- The landing gear of an 800 g quadcopter, used on grass and hard ground.
- Datum: z = 0 on the ground, x to the rear from the craft's centre, in mm.
- Fixes under a flat plate whose underside is at z = 45, with M3 holes at (-53, ±11.7) and (51, ±11.7).
- A battery 92 × 34 × 19 hangs between the legs, centred on x = -1, its top at z = 41. With its strap it reaches down to z = 20.8. It is slid in and out by hand and must meet nothing sharp.
- Four screws at (±55.2, ±25.3) in the plate must be reached from below by a 2 mm key while the gear is fitted.
- Load: up to 20 N upward at any one point, without lasting damage.
- Needed: 2,000 a year.

At 2,000 a year one mould pays, and it replaces an assembly of bars, legs and runners. PA6 flexes on a bad landing and recovers.

Two cross bars, 3 mm thick, lie against the plate. Legs 3.2 mm thick and 10.9 mm wide spread from them to round runners of 4.4 mm on an 84 mm track. The toes turn up so that they slide over grass. With 20 N on one leg, the bar at the knee sees 20 × 22.7 / (10.2 × 3² / 6) = 30 MPa; damp PA6 yields at 40 MPa or more.

The screws are countersunk with heads 0.1 mm inside the bars, so the battery does not catch on them. The bars and pads are widest at their undersides; left plain, their lower edges would be sharp 68° corners 1 mm above the battery, and the inner edges of the legs, 2.8 mm from the battery at its top, would be as sharp. The battery slides past them all, so they are rounded to at least 0.5 mm. Round pads of 16.3 mm, set 0.1 mm higher than the bars' undersides, restore the width that the countersinks take. A vertical 3 mm way at each leg lets the key through. The legs flare where they meet the runners. A 20 N blow midway along a runner has still to be tested.

The part in CadQuery (millimetres):

```python
"""Skid."""

import math
import cadquery as cq

DIAGONAL, MOTOR_X, ARM_SWEEP = 260, 79, 17
MOTOR_Y = math.sqrt((DIAGONAL / 2) ** 2 - MOTOR_X**2)
CORNERS = {"front left": (-1, -1), "rear left": (1, -1), "rear right": (1, 1), "front right": (-1, 1)}
SIDES = (-1, 1)
LOWER_Z = 45
M3_WIDE = 3.6
ARM_BOLTS = [(69.5, -5), (69.5, 5), (81.5, 0)]  # from the motor along the arm, and across it
TRACK, RUNNER_D, RUNNER_END, TOE_START, TOE_R, TOE_TURN, TOE_SPLAY = 84, 4.4, 65, -70, 25, 32, 2.5
LEG_T, LEG_W, LEG_BEVEL, LEG_LEAN, LEG_TOP_Y, BAR_T = 3.6, 11.5, 1.2, 4.5, 19.3, 3
KNEE_Z = LOWER_Z - BAR_T
FOOT_FLARE = [(RUNNER_D / 2, 6), (3.6, 3.6), (5.4, 1.7), (8, 0.4), (11, 0)]  # height, and how much wider each side
BARS_X, SKID_BOLT_OUT, SKID_BOLT_Y, SKID_PAD_D = (-52, 50), 1, 11.7, 17  # the skid's fixing; the pads make up for the countersinks
SUNK_HEAD_D, HEAD_SUNK = 6.72, 0.1  # ISO 10642 M3: the heads lie inside the bars, so the battery does not catch on them
KEY_WAY_D = 3  # lets a 2 mm key through each leg to the arm's inner screw
EDGE_R = 0.75  # on the edges that the battery slides past; the legs' sections cut them aslant, which leaves at least 0.5
PAD_RISE = 0.1  # from the bars' undersides to the pads', so that their roundings cross cleanly
SKID_BOLTS = [(x + end * SKID_BOLT_OUT, s * SKID_BOLT_Y) for x, end in zip(BARS_X, SIDES) for s in SIDES]


def on_arm(along, across, sx=1, sy=1):
    """A point of the arm in that corner; across counts away from the craft's middle."""
    a = math.radians(ARM_SWEEP)
    return sx * (MOTOR_X - along * math.sin(a) + across * math.cos(a)), sy * (MOTOR_Y - along * math.cos(a) - across * math.sin(a))


def leg_inside(z):
    """How far the legs' inner face lies from the centre plane at that height."""
    foot, axle = (TRACK - LEG_T) / 2, RUNNER_D / 2
    return foot + (LEG_TOP_Y - foot) * (z - axle) / (KNEE_Z - axle)


def leg_section(bar_x, side, z, flare=0):
    """A leg's bevelled section, with its inner corners rounded; at the knee it is the mitre with the cross bar."""
    x, w, y = bar_x - LEG_LEAN * (KNEE_Z - z) / KNEE_Z, LEG_W / 2 + flare, leg_inside(z)
    out_y, out_z = (leg_inside(LOWER_Z) + LEG_T, LOWER_Z) if z == KNEE_Z else (y + LEG_T, z)
    points = [(x - w, side * y, z), (x + w, side * y, z), (x + w - LEG_BEVEL, side * out_y, out_z), (x - w + LEG_BEVEL, side * out_y, out_z)]
    section = cq.Wire.makePolygon([cq.Vector(*p) for p in points], close=True)
    inner = sorted(section.Vertices(), key=lambda v: abs(v.Y))[:2]
    return section.fillet2D(EDGE_R, inner)


def runner_path(side):
    turn = math.radians(TOE_TURN)
    return (
        cq.Workplane("XY", origin=(RUNNER_END, side * TRACK / 2, RUNNER_D / 2))
        .lineTo(TOE_START - RUNNER_END, 0)
        .tangentArcPoint((-TOE_R * math.sin(turn), side * TOE_SPLAY, TOE_R * (1 - math.cos(turn))))
        .wire()
    )


ankle = FOOT_FLARE[-1][0]
pad_t = BAR_T - PAD_RISE
pad = (
    cq.Workplane(obj=cq.Solid.makeCone(SKID_PAD_D / 2, SKID_PAD_D / 2 - LEG_BEVEL, pad_t))
    .faces("<Z")
    .edges()
    .fillet(EDGE_R)
)

skid = cq.Workplane("XY")
for x in BARS_X:
    sections = [leg_section(x, s, z) for s, z in ((-1, ankle), (-1, KNEE_Z), (1, KNEE_Z), (1, ankle))]
    skid = skid.union(cq.Solid.makeLoft(sections, True))
    for s in SIDES:
        skid = skid.union(cq.Solid.makeLoft([leg_section(x, s, z, flare) for z, flare in FOOT_FLARE]))
for s in SIDES:
    runner = (
        cq.Workplane(cq.Plane((RUNNER_END, s * TRACK / 2, RUNNER_D / 2), (0, 0, -1), (-1, 0, 0)))
        .circle(RUNNER_D / 2)
        .sweep(runner_path(s), transition="transformed")
    )
    skid = skid.union(runner)
skid = skid.faces("<X").edges().fillet(1.8)

for x, y in SKID_BOLTS:
    skid = skid.union(pad.translate((x, y, LOWER_Z - pad_t)))
skid = (
    skid.copyWorkplane(cq.Workplane(cq.Plane((0, 0, KNEE_Z), (1, 0, 0), (0, 0, -1))))
    .pushPoints(SKID_BOLTS)
    .cskHole(M3_WIDE, SUNK_HEAD_D + 2 * HEAD_SUNK, 90)
)
skid = (
    skid.copyWorkplane(cq.Workplane("XY", origin=(0, 0, LOWER_Z)))
    .pushPoints([on_arm(*ARM_BOLTS[2], *corner) for corner in CORNERS.values()])
    .hole(KEY_WAY_D, LOWER_Z - ankle)
)

result = skid
```
